- Body of a robot joint, with a side branch that carries the next link.
- Datum: where the two axes cross; z toward the cover, x along the branch.
- Reducer: 110 mm body, z −62 to −30, twelve M4 on a 102 mm circle from 15°.
- Stator: 85 mm across, z −20.5 to −7.5, windings 5.5 mm longer each way.
- Bearing plate: 82.2 mm pilot, face at z 4; four M3 on 93 mm at 50°, 125°, 235°, 310°.
- Cover: seam at z 71, 101.7 mm spigot, four M3 on 108.4 mm at 45°.
- Link: face at x 68.5, 84 mm pilot, eight M5 on 104 mm at 30° and 60° either side of z, 3 mm dowel on that circle toward the cover.
- Sealing band: 115 mm seat, z −65.7 to −63.7.
- Cable way from boards to branch, at least 30 × 35 mm.
- Load 200 N m; dust and splashes; 120 a year.

Three openings and a hollow middle call for a casting. Milling from solid would start with a 5.6 kg block, and 120 a year hardly justify a die. I choose A356, sand-cast on one core.

The bore steps down from the reducer's end: 110 mm, then 85.06 mm for the stator and its glue line, then 82.2 mm. Reducer and stator each meet a shoulder. The last bore also centres the bearing plate, so one chucking lines up all three.

Beyond the plate the room widens to 110 mm, which leaves a 4 mm wall round the boards. The rim stays 8 mm thick, because the cover's M3 threads need metal on both sides.

A 36 × 43 mm window leads the cables into the branch. Eleven blind holes between the reducer's screws and six in the branch's face take weight out of the thick rings. Barrel and branch meet in an 8 mm radius, which spreads the load between them.

CAD program (CadQuery, mm):

```python
"""Large housing."""

import math
import cadquery as cq

PITCH = {3: 0.5, 4: 0.7, 5: 0.8}
BOND = 0.06

# A joint module. z runs along its axis toward the cover, x along its branch.
r = 59  # barrel and branch
blend = 8  # radius between the two
face = 68.5  # the branch's face
out = -78.5  # the output flange's face
top = 71  # the cover's seam
stripe = ((1, 39, 62.5), (22, 46.5, 66))  # lower and upper edge of the slanting band at the back, the side and the branch
flange = 7.5  # thickness of a bolted flange
band = 7  # width of the seam band
bolt = (5, 20)  # flange bolts
bolt_r = 52
pilot_r = 42
recess = 9  # depth of the branch's recess
window = (36, 36, 35)  # cable way from the branch: width, upper edge, floor
gear_r = 55  # strain wave unit
gear_z = (-68, -62, -30, -13)  # its output face, its ring's two faces, its input shaft's end
gear_screw = (4, 40)
gear_screw_r = 51
relief = (49.5, 10, 22)  # holes between these screws: circle, diameter, depth
branch_relief = (50.5, 11, 29)  # the same in the branch's face
stator_r = (31.5, 42.5)  # frameless motor
stack_z = (-20.5, -7.5)
deck = 4  # seat of the bearing plate
mouth_r = 51  # bore under the cover
post_r = 46.5  # circle of the boards' standoffs
cover_angles = (45, 135, 225, 315)

BOLT_ANGLES = (30, 60, 120, 150, 210, 240, 300, 330)
RELIEF_ANGLES = (75, 90, 105, 255, 270, 285)
GEAR_SCREWS = 12  # in the ring, and as many in the output
POST_ANGLES = (50, 125, 235, 310)
DOWEL = 3
DOWEL_LENGTH = 8
BAND_T = 1.5
BAND_GAP = 0.3
BAND_SEAT = 2
CAST_WALL, STRIPE_HEIGHT = 4, 0.5

shoulder = out + flange + BAND_GAP + band
end = shoulder - BAND_SEAT
lip_r = stator_r[1] - 1.4
cover_screw_r = mouth_r + 3.2


def turned(*corners):
    """A solid revolved about z, through corners (r, z)."""
    return cq.Workplane("XZ").polyline(corners).close().revolve(360, (0, 0, 0), (0, 1, 0))


def polar(r, angles):
    return [(r * math.cos(math.radians(a)), r * math.sin(math.radians(a))) for a in angles]


def gear_circle(r):
    return polar(r, [(k + 0.5) * 360 / GEAR_SCREWS for k in range(GEAR_SCREWS)])


def tapped_hole(d, depth):
    """A blind thread, with the tap drill's run-out and point."""
    core, floor = round(d - PITCH[d] + 0.01, 1) / 2, -depth - 2 * PITCH[d]
    return turned((0, 0), (d / 2, 0), (d / 2, -depth), (core, -depth), (core, floor),
                  (0, floor - core * math.tan(math.radians(20))))


def blind_hole(d, depth):
    return turned((0, 0), (d / 2, 0), (d / 2, -depth), (0, -depth - d / 2 * math.tan(math.radians(31))))


def placed(tool, plane, points):
    """The tool at each of the plane's points."""
    shape = tool.val()
    return cq.Workplane(plane).pushPoints(points).eachpoint(lambda loc: shape.moved(loc), useLocalCoordinates=True)


def tee(low, high, reach, proud=0.0):
    """Barrel and branch of one diameter, flowing into each other."""
    radius, bend = r + proud, r + blend
    mid = bend * (1 - math.sqrt(0.5))
    body = (
        cq.Workplane("XY", origin=(0, 0, -bend))
        .moveTo(0, -radius).threePointArc((-radius, 0), (0, radius)).close()
        .extrude(2 * bend)
    )
    saddle = (
        cq.Workplane("XZ")
        .moveTo(0, -bend)
        .threePointArc((mid, -mid), (bend, 0))
        .threePointArc((mid, mid), (0, bend))
        .close()
        .extrude(radius, both=True)
    )
    body = body.union(saddle)
    for side in (1, -1):
        elbow = (
            cq.Workplane("XY", origin=(0, 0, side * bend))
            .moveTo(0, -radius).threePointArc((radius, 0), (0, radius)).close()
            .revolve(90, (bend, 0, 0), (bend, -side, 0))
        )
        body = body.union(elbow)
    body = body.union(cq.Workplane("XY", origin=(0, 0, bend)).circle(radius).extrude(high - bend))
    body = body.union(cq.Workplane("YZ", origin=(bend, 0, 0)).circle(radius).extrude(reach - bend))
    return body.cut(cq.Workplane("XY", origin=(0, 0, low)).rect(4 * bend, 4 * bend).extrude(-10))


def housing_skin():
    """The housing's outside with its raised slanting band."""
    lower, upper = [list(zip((-r - 1, 0, r + 2.5), heights)) for heights in stripe]
    slant = (
        cq.Workplane("XZ")
        .moveTo(*lower[0])
        .threePointArc(lower[1], lower[2])
        .lineTo(*upper[2])
        .threePointArc(upper[1], upper[0])
        .close()
        .extrude(r + 1, both=True)
    )
    return tee(end, top, face).union(tee(end, top, face, STRIPE_HEIGHT).intersect(slant))


def housing_room():
    """The cored relief round brake and boards."""
    wide = r - CAST_WALL
    step = wide - mouth_r
    return (mouth_r, deck + 4), (wide, deck + 4 + step), (wide, top - 10 - step), (mouth_r, top - 10)


def housing_window():
    (width, upper, floor), lower = window, stack_z[1] + 0.5
    return (
        cq.Workplane("YZ", origin=(floor, 0, (lower + upper) / 2))
        .rect(width, upper - lower)
        .extrude(face)
        .edges("|X")
        .fillet(5.5)
    )


def make_housing():
    seat, lip = stator_r[1] + BOND / 2, stack_z[1]
    branch = cq.Plane(origin=(face, 0, 0), xDir=(0, 0, -1), normal=(1, 0, 0))
    gear_seat = cq.Plane(origin=(0, 0, gear_z[2]), xDir=(1, 0, 0), normal=(0, 0, -1))
    deck_plane = cq.Plane(origin=(0, 0, deck), xDir=(1, 0, 0), normal=(0, 0, 1))
    top_plane = cq.Plane(origin=(0, 0, top), xDir=(1, 0, 0), normal=(0, 0, 1))

    housing = housing_skin()
    housing = housing.cut(turned(
        (0, end), (gear_r + 0.5, end), (gear_r, end + 0.5), (gear_r, gear_z[2]),
        (seat + 0.5, gear_z[2]), (seat, gear_z[2] + 0.5), (seat, lip), (lip_r, lip),
        (lip_r, deck - 0.3), (lip_r + 0.3, deck), (mouth_r, deck), *housing_room(),
        (mouth_r, top - 0.7), (mouth_r + 0.7, top), (0, top)))
    housing = housing.cut(turned((r - BAND_T, end), (r + 6, end), (r + 6, shoulder), (r - BAND_T, shoulder)))  # the band's seat
    pilot = turned((0, 0), (pilot_r + 0.5, 0), (pilot_r, -0.5), (pilot_r, -recess), (0, -recess))
    housing = housing.cut(placed(pilot, branch, [(0, 0)]))
    housing = housing.cut(housing_window())

    # The threads and the dowel hole that a joint's flange is drawn down on.
    thread = tapped_hole(bolt[0], bolt[1] - flange + 1.6 * PITCH[bolt[0]])
    housing = housing.cut(placed(thread, branch, polar(bolt_r, BOLT_ANGLES)))
    dowel = cq.Workplane(branch).center(-bolt_r, 0).circle(DOWEL / 2 - 0.01).extrude(-(DOWEL_LENGTH / 2 + 0.5))
    housing = housing.cut(dowel)

    thread = tapped_hole(gear_screw[0], 2 * gear_screw[0] + 1.2)
    housing = housing.cut(placed(thread, gear_seat, gear_circle(gear_screw_r)))
    housing = housing.cut(placed(blind_hole(*relief[1:]), gear_seat,
                                 polar(relief[0], range(0, 360, 360 // GEAR_SCREWS))[1:]))
    housing = housing.cut(placed(blind_hole(*branch_relief[1:]), branch, polar(branch_relief[0], RELIEF_ANGLES)))
    housing = housing.cut(placed(tapped_hole(3, 6), deck_plane, polar(post_r, POST_ANGLES)))
    housing = housing.cut(placed(tapped_hole(3, 5.5), top_plane, polar(cover_screw_r, cover_angles)))
    return housing


result = make_housing()
```
